Dust must be kept out of an open ball bearing in a servo's roof, and this ring does it while it turns with the 6 mm output shaft; 50,000 are needed a year. Taking the bearing's top face as z=0, the inner ring reaches 7.2 mm diameter and the outer ring starts at 8.8 mm, the roof has an 8.8 mm hole and its top at z=0.5, and the underside of the arm's 10.8 mm hub is at z=1.6. The arm is clamped to the shaft, so the ring carries no load.

The ring only has to cover a gap and may rub lightly, so it is moulded in acetal, which slides well without grease. It parts and is gated round its rim, which leaves both faces flat.

It is captive under the arm and needs no fixing. Its height is 1.5 mm in a 1.6 mm space, so the arm never presses it onto the bearing.

A spigot 7.9 mm across goes down through the roof's 8.8 mm hole and can rest only on the turning inner ring. On top, a disc 10.4 mm across and 0.9 mm thick overlaps the hole by 0.8 mm all round. Even with the ring fully down, the disc stays 0.1 mm above the roof, so dust meets a narrow, bent path. The bore is 6.2 mm, loose on the shaft.

The part in build123d (millimetres):

```python
"""Collar. Dust cap over the bearing, captive under the horn; the horn screw clamps the horn onto the shaft's end, not onto it."""

from build123d import *

LEAD_IN = 0.3
ROOF_PLAY = 0.1
SHAFT_D = 6
BEARING_W = 2.5
BEARING_Z = 26.5
HORN_Z = 30.6
COLLAR_D, COLLAR_T, COLLAR_R, COLLAR_SPIGOT_D, COLLAR_PLAY = 10.4, 0.9, 0.4, 7.9, 0.2
ON_BASE = (Align.CENTER, Align.CENTER, Align.MIN)
HANGING = (Align.CENTER, Align.CENTER, Align.MAX)


def blind_hole(d, depth, lead_in=LEAD_IN):
    """A flat-bottomed hole with a chamfered mouth, from z = 0 downward."""
    with BuildPart() as hole:
        with BuildSketch(Plane.XZ):
            Polygon((0, 0), (0, -depth), (d / 2, -depth), (d / 2, -lead_in), (d / 2 + lead_in, 0), align=None)
        revolve(axis=Axis.Z)
    return hole.part


height = HORN_Z - BEARING_Z - BEARING_W - ROOF_PLAY
with BuildPart() as collar:
    with Locations((0, 0, height)):
        Cylinder(COLLAR_D / 2, COLLAR_T, align=HANGING)
    fillet(collar.edges().filter_by(GeomType.CIRCLE), COLLAR_R)
    # spigot that reaches down to the bearing's inner ring
    Cylinder(COLLAR_SPIGOT_D / 2, height, align=ON_BASE)
    with Locations(Rotation(180, 0, 0)):
        add(blind_hole(SHAFT_D + COLLAR_PLAY, height, LEAD_IN / 2), mode=Mode.SUBTRACT)

result = collar.part
```
